Four plain bearings per machine, 12,000 a year, carry the two hand-turned shafts of a food machine's gearbox, where nobody will oil them. Each goes into a 24 mm bore in an aluminium housing with a 27.5 mm spot face around its mouth, and there is 2.5 mm of room outside that face and up to 16 mm in all along the shaft. The journal measures 15.91 mm, the worst load is 5.5 kN at a slow turn, and a thrust washer 22 mm across may rub on either end.

Slow turning, no maintenance and 12,000 pieces point to sintered bronze, soaked in oil. The powder is pressed along the axis, so the shape has straight walls, one flange and chamfers, and sizing finishes inside and outside.

The bush is 15 mm long: 5,500 N / (16 × 15 mm) = 23 MPa at worst, and about half that in normal work. Its body is 24.07 mm across for a press fit. Pressing closes the 16 mm bore by about 0.04 mm, which leaves about 0.05 mm of running play on the journal.

A flange 27 mm across and 2 mm thick goes home against the spot face, so the press cannot set the bush too deep. It stays 0.5 mm inside the room available. Both ends are flat out to at least 11.5 mm radius and can take the 22 mm washer. Chamfers of 0.5 mm lead in the shaft and the bush itself.

The part in CadQuery (millimetres):

```python
"""Shaft bush."""

import cadquery as cq

SHAFT_D = 16
BUSH_D = 24
BUSH_L = 15
BUSH_TIGHT = 0.07
BUSH_FLANGE = 27
BUSH_FLANGE_T = 2

# The flange's outer face is on z = 0
r0, r1, r2, c = SHAFT_D / 2, (BUSH_D + BUSH_TIGHT) / 2, BUSH_FLANGE / 2, 0.5

result = (
    cq.Workplane("XZ")
    .polyline([
        (r0 + c, 0),
        (r2, 0),
        (r2, BUSH_FLANGE_T),
        (r1, BUSH_FLANGE_T),
        (r1, BUSH_L - c),
        (r1 - c, BUSH_L),
        (r0 + c, BUSH_L),
        (r0, BUSH_L - c),
        (r0, c),
    ])
    .close()
    .revolve(360, (0, 0, 0), (0, 1, 0))
)
```
